- Roof over the strip feeder of a laboratory analyzer; 500 a year.
- Datum: x = 0 at the tower's side wall, y = 0 at the front seam, z = 0 on the supports.
- It rests on three steel edges at z = 0: left, right and front. The outer right side of the machine is at x = 210.
- The left and right edges each have a slot 5.4 wide in x and 3.8 long in y, centred at x = 11 and 201.5, y = 71.
- The rear panel's outer face is at y = 334, with M3 nuts at x = 33 and 168, z = 8.
- A hopper frame drops in from above. Its body is 101 x 172 and its flange 120 x 191, both centred at x = 93, y = 162.5. It is screwed to the feeder below, not to this part. The underside of its flange, and the top of the door in front of the seam, follow one arc through (y, z) = (-40, 6), (135, 32) and (345, 40).
- Wiped with disinfectant; must be flame retardant. It comes off for service.

Nothing heavy rests here, so the part is a cover that must sit in line and lift off easily. I mould it in flame-retardant ABS with 3 mm walls, drawn upward, with an arched top, its edges rounded to 2.5 mm except at the front seam.

Two teeth, 5 mm wide and 4 long, drop into the slots. They have 0.2 mm of play sideways but 1 mm front to back. So they line up the sides, while the rear skirt, which hangs behind the panel, settles the depth. Each tooth stands under a 1.8 mm rib that ties it to the side wall. Two M3 screws through the skirt are then enough. Their holes lie across the draw and are drilled.

The opening is 103 x 174 mm. That leaves 1 mm round the hopper frame's body, and the frame's flange covers the edge by 8.5 mm. So the frame must be unscrewed and lifted out before the cover can come off.

The model, in CadQuery:

```python
"""Feeder top. Stands on three steel edges: left, right and front.

Drawn from the machine's datum, on the bench under its middle; the brief's datum lies at x = 47, y = -85, z = 324.
"""

import math
import cadquery as cq

HALF = 257  # half the width of the main unit
FRONT, BACK = -85, 247  # front seam; inner face of the rear panel
TOWER_X = 47
BELT_Z = 324
FEEDER_CROWN = ((-125, 330), (50, 356), (260, 364))
WALL, DRAFT = 3, 0.6  # of the mouldings
PLATE_T = 2
SKIRT_Y = BACK + PLATE_T + WALL + 0.3  # rear face of the skirt
HOPPER_W = 120
HOPPER_Y = (-18, 173)
TOOTH_Y, TOOTH_X, TOOTH_T, TOOTH_H = -14, (6, 11), 1.8, 4  # two teeth under the feeder's top, measured from its sides, hold it in line with the edges it stands on
DRUM_X = 140

SCREW_LENGTH, CLEARANCE = 8, 3.4  # M3x8
SIDES = (-1, 1)
FEEDER_TOP_FIX = [(x, BELT_Z + 8) for x in (80, 215)]
FEEDER_LEFT = TOWER_X + 2.5


def crown(arc, drop=0):
    """What lies under the arc of a top, lowered by drop."""
    (y0, z0), (y1, z1), (y2, z2) = arc
    return (
        cq.Workplane("YZ", origin=(-300, 0, 0))
        .moveTo(y0, z0 - drop)
        .threePointArc((y1, z1 - drop), (y2, z2 - drop))
        .lineTo(y2, 150)
        .lineTo(y0, 150)
        .close()
        .extrude(600)
    )


def feeder_top_body(wall=0):
    middle = ((FEEDER_LEFT + HALF) / 2, (FRONT + SKIRT_Y) / 2, BELT_Z)
    return (
        cq.Workplane("XY", origin=middle)
        .rect(HALF - FEEDER_LEFT - 2 * wall, SKIRT_Y - FRONT - 2 * wall)
        .extrude(50, taper=DRAFT)
        .intersect(crown(FEEDER_CROWN, wall))
    )


def drafted(x, width, height, draft):
    """A block in line with the teeth, narrowing by draft from the belt's level."""
    change = 2 * abs(height) * math.tan(math.radians(draft))
    return (
        cq.Workplane("XY", origin=(x, TOOTH_Y, BELT_Z))
        .rect(width, TOOTH_T)
        .workplane(offset=height)
        .rect(width - change, TOOTH_T - change)
        .loft(combine=False)
    )


# Rounds the edges of the top face, but for the front one
skin = feeder_top_body().faces(">Z").edges("not <Y").fillet(2.5)

room = feeder_top_body(WALL)
for x in (FEEDER_LEFT, HALF):
    room = room.cut(drafted(x, 2 * TOOTH_X[1], 30, -DRAFT))

cover = skin.cut(room)
for s in SIDES:
    x = (HALF if s > 0 else FEEDER_LEFT) - s * sum(TOOTH_X) / 2
    cover = cover.union(drafted(x, TOOTH_X[1] - TOOTH_X[0], -TOOTH_H, 3))

inset = 8.5
hopper_outline = (
    cq.Sketch()
    .rect(HOPPER_W - 2 * inset, HOPPER_Y[1] - HOPPER_Y[0] - 2 * inset)
    .vertices()
    .fillet(max(14 - inset, 3))
)
hopper = (
    cq.Workplane("XY", origin=(DRUM_X, sum(HOPPER_Y) / 2, BELT_Z + 10))
    .placeSketch(hopper_outline)
    .extrude(40, taper=DRAFT)
)
screws = (
    cq.Workplane("XZ", origin=(0, SKIRT_Y - 0.05 + 1, 0))
    .pushPoints(FEEDER_TOP_FIX)
    .circle(CLEARANCE / 2)
    .extrude(SCREW_LENGTH + 1)
)
cover = cover.cut(hopper).cut(screws)

result = cover
```
